Three cross-bearers carry the engines of a 270 kg drone. Their outer ends rest on a rail at each side, which spans from front leg to rear leg. Design one rail to serve both sides.

Datum for the left side: floor z = 0, hub at x = y = 0, x aft, y to the right, in mm.

- Front leg: 38 mm tube, axis from (−745, −600, 20) to (−519.6, −300, 741).
- Rear leg: 38 mm tube, axis from (670, −600, 20) to (519.6, −300, 741).
- The rail's axis meets both at z = 418.
- Bearers meet its inner face at x = −290, 100 and 270, and stop it from bowing sideways.
- Legs and bearers are 6061 aluminium.
- Worst load: 1.0 kN downward at x = 100 in a hard touchdown.
- Needed: 80 a year, for outdoor use.

Between the leg axes the rail is 1,208 mm long. A load of 1.0 kN at x = 100 bends it by about 290 N·m, so depth matters more than width.

I use 6061-T6 box tube, 25 mm wide and 50 mm high with 2 mm walls, welded to the legs. The section leans with the legs, 22.6° from upright. With the bearers holding it sideways, it can only sag straight down, and the stress at its corners is about 101 MPa, under the 110 MPa at which 6061 yields beside a weld. Laid flat, the same tube would see about 127.

At 25 mm it is narrower than the 38 mm legs, so each end lands wholly on the tube. Both ends are sawn and notched to the legs' different slopes. The flat inner face gives the bearers a plain surface to butt against. One 3 mm vent in the underside lets air out during welding.

The part in FreeCAD (millimetres):

```python
"""Side rail.

Origin where its axis meets the front leg's. X runs aft along the rail, Z up its height, which leans with the legs.
"""

import math
import FreeCAD as App
import Part
from FreeCAD import Vector

ARM_ANGLES = (30, 90, 150, 210, 270, 330)
SKID_D, SKID_Y = 40, 600
FRONT_FOOT_X, REAR_FOOT_X = -745, 670
LEG_TUBE = (38, 4.5)
SIDE_RAIL_BOX, SIDE_RAIL_Z = (25, 50, 2, 3), 418  # width, height, wall, corner radius
RAIL = 32
WAIST_Z, WAIST_Y = 773, 300  # the legs' tops lie RAIL below this height, and this far to either side
WAIST_X = WAIST_Y / math.tan(math.radians(ARM_ANGLES[0]))
VENT_D = 3  # lets the air out of a tube while it is welded shut


def leg(end, side):
    """end: -1 at the nose, 1 at the tail; side: -1 left, 1 right."""
    foot = Vector(FRONT_FOOT_X if end < 0 else REAR_FOOT_X, side * SKID_Y, SKID_D / 2)
    top = Vector(end * WAIST_X, side * WAIST_Y, WAIST_Z - RAIL)
    return foot, top


def at_height(member, z):
    a, b = member
    return a + (b - a) * ((z - a.z) / (b.z - a.z))


def leg_axis(member):
    """The leg's upward direction in the rail's frame, where it lies in the XZ plane."""
    along = member[1] - member[0]
    return Vector(along.x, 0, math.hypot(along.y, along.z)).normalize()


def rounded_bar(length, w, h, r):
    """A solid bar along X with rounded long edges."""
    bar = Part.makeBox(length, w, h, Vector(0, -w / 2, -h / 2))
    return bar.makeFillet(r, [e for e in bar.Edges if e.BoundBox.XLength > length / 2])


def leg_room(at, axis):
    """The space a leg takes up where it crosses the rail's axis."""
    spare = 80
    return Part.makeCylinder(LEG_TUBE[0] / 2, 2 * spare, at - axis * spare, axis)


front, rear = leg(-1, -1), leg(1, -1)
length = (at_height(rear, SIDE_RAIL_Z) - at_height(front, SIDE_RAIL_Z)).Length
w, h, wall, r = SIDE_RAIL_BOX

tube = rounded_bar(length, w, h, r).cut(rounded_bar(length, w - 2 * wall, h - 2 * wall, r - wall))

# the front cylinder runs downward, which keeps its seam clear of the notch
tube = tube.cut(leg_room(Vector(0, 0, 0), leg_axis(front) * -1))
tube = tube.cut(leg_room(Vector(length, 0, 0), leg_axis(rear)))

vent_x = round(length * 0.3)
tube = tube.cut(Part.makeCylinder(VENT_D / 2, h / 2, Vector(vent_x, 0, -h / 2)))

result = tube
Part.show(result)
```
